- Job: carry the reset spring of a robot collision sensor between a hollow stem and a flat cover, without guiding the stem.
- Datum: z = 0 on the stem's axis, 10.3 mm from the cover at rest; z points into the stem.
- Cover: flat, hard-anodised aluminium at z = −10.3 mm.
- Stem: hard-anodised aluminium, bore 12 mm, open at z = −5.5 and closed at z = 9.7.
- In a collision the stem comes up to 4.5 mm closer to the cover, tilts up to 5° on the edge of its seat, 22.5 mm off the axis, or on one of three locating balls, 26.5 mm off it, shifts sideways and turns freely.
- Spring: 9.2 mm outside, against the closed end of the bore; it must be 17.5 mm long at rest, where it gives 36 N. A collision raises this to about 54 N.
- Surroundings: dry air at up to 6 bar that vents suddenly; greased.
- 300 a year.

The spring must push on the cover while the stem moves in every direction, so the plunger slides in the stem and only skids on the cover. Its nose is part of a sphere of 10.3 mm radius about z = 0, so the sphere's centre stays 10.3 mm from the cover at any tilt. The spring still shortens in a tilt, because the stem rocks on its seat's edge or on a ball: by up to 26.5 × tan 5° = 2.3 mm at 5°, which raises its force to about 45 N and is well within the 4.5 mm of a full collision. The nose is 5 mm wide and covers 14° each way, well over the 5° needed.

I turn it from brass, which runs well on hard anodising. At 11.92 mm outside it has 0.08 mm of play in the bore. The 9.6 mm pocket takes the spring, with its floor at z = −7.8 for the 17.5 mm length, and leaves a wall of 1.16 mm. The rim ends at z = 4.8, which is 0.4 mm short of the bore's end in a full collision. A 1.2 mm hole beside the nose lets air out from behind the plunger, as the narrow gap round it would hold pressure back.

CAD program (FreeCAD, mm):

```python
"""Spring plunger. The reset spring's cup. Its greased nose skids on the cover, so that it guides nothing and the stem rocks, slides and twists freely"""

import math

import FreeCAD as App
import Part
from FreeCAD import Vector

EDGE = 0.5  # edge break and lead-in
CLAMP_H = 30
TOOL_PLATE_T, TOOL_HALF_T, ROBOT_HALF_T, INTERFACE_T = 7, 15, 27, 6
COVER_T = 5
Z_TOOL_HALF = CLAMP_H + TOOL_PLATE_T
Z_COUPLING = Z_TOOL_HALF + TOOL_HALF_T
Z_INTERFACE = Z_COUPLING + ROBOT_HALF_T
Z_COVER = Z_INTERFACE + INTERFACE_T
Z_HOUSING = Z_COVER + COVER_T
CHAMBER_H = 12
HOME_BALL_Z = CHAMBER_H + 0.3
SPIGOT_H = 2
COVER_TOP = COVER_T + SPIGOT_H
Z_PIVOT = Z_HOUSING + HOME_BALL_Z
PLUNGER_BORE = 12
DOME_R, DOME_D, PLUNGER_R, PLUNGER_FROM, PLUNGER_TO = Z_PIVOT - Z_COVER - COVER_TOP, 5, PLUNGER_BORE / 2 - 0.04, -9.2, 4.8
PLUNGER_POCKET_D, PLUNGER_FLOOR, PLUNGER_VENT_D, PLUNGER_VENT_R = 9.6, -7.8, 1.2, 3.4
PLUNGER_PROFILE = [(0, -DOME_R), (DOME_D / 2, -math.sqrt(DOME_R ** 2 - DOME_D ** 2 / 4)), (DOME_D / 2, PLUNGER_FROM), (PLUNGER_R - EDGE, PLUNGER_FROM),
                   (PLUNGER_R, PLUNGER_FROM + EDGE), (PLUNGER_R, PLUNGER_TO - 0.3), (PLUNGER_R - 0.3, PLUNGER_TO), (PLUNGER_POCKET_D / 2 + 0.4, PLUNGER_TO),
                   (PLUNGER_POCKET_D / 2, PLUNGER_TO - 0.4), (PLUNGER_POCKET_D / 2, PLUNGER_FLOOR), (0, PLUNGER_FLOOR)]


def rod(d, start, end, x=0, y=0):
    """A cylinder from z = start to end."""
    return Part.makeCylinder(d / 2, end - start, Vector(x, y, start))


points = [Vector(x, 0, z) for x, z in PLUNGER_PROFILE]
dome_mid = Vector(DOME_D / 4, 0, -math.sqrt(DOME_R ** 2 - DOME_D ** 2 / 16))
dome = Part.Arc(points[0], dome_mid, points[1]).toShape()
outline = Part.makePolygon(points[1:] + points[:1])
profile = Part.Face(Part.Wire([dome] + outline.Edges))
part = profile.revolve(Vector(0, 0, 0), Vector(0, 0, 1), 360)

result = part.cut(rod(PLUNGER_VENT_D, PLUNGER_FROM, PLUNGER_FLOOR, PLUNGER_VENT_R))
Part.show(result)
```
